A 6.5 kg battery, 112 mm wide and 140 mm high, is lowered by its handle between two upright steel partitions 122 mm apart. Four of these parts, two on each partition, lead it in and stop it from moving fore and aft.

Datum: the partition's face, at the height of the battery's underside. The place for each part is a strip of partition 30 mm wide, free of studs and cables, and clear up to 210 mm. An open window, with no cables through it, interrupts it from 11 to 73 mm up, and the part has to bridge that.

In a collision the battery pushes with up to 700 N, shared by two parts. The battery's plastic case must not be scratched. We need 800 a year.

With 5 mm free on each side of the battery, a 4 mm strip leaves 1 mm for tape and play. The tape must be thin: at 0.2 mm it leaves 0.8 mm of play on each side, enough to lower the pack by hand, but 1 mm foam tape would leave none. I saw it from flat ABS, 20 mm wide, which won't scratch the case and needs no tooling.

It is 170 mm long and so stands 30 mm above the seated battery, which meets the guides before it is fully in the bay. The top is sawn at a slant, dropping 7 mm across the 4 mm thickness, so the battery's edge slides in and doesn't catch.

The battery's flat side bears on the strip's backed lengths, 11 mm below the window and 67 mm above it. Half of 700 N on 78 x 20 mm is only 0.2 MPa, and the 62 mm between them carries little.

The back is plain and flat for adhesive tape, with 11 mm of contact below the window and 97 mm above. No screw heads stand in the battery's way.

The part in OpenSCAD (millimetres):

```openscad
// Battery guide. Its back lies on x = 0; the upper end slopes to lead the pack in.

$fn = 96;

GUIDE_L = 170;
GUIDE_W = 20;
GUIDE_T = 4;
GUIDE_LEAD = 60;

module guide() {
    rotate([90, 0, 0])
        linear_extrude(height = GUIDE_W, center = true)
            polygon([
                [0, 0],
                [0, GUIDE_L],
                [-GUIDE_T, GUIDE_L - GUIDE_T * tan(GUIDE_LEAD)],
                [-GUIDE_T, 0]
            ]);
}

guide();
```
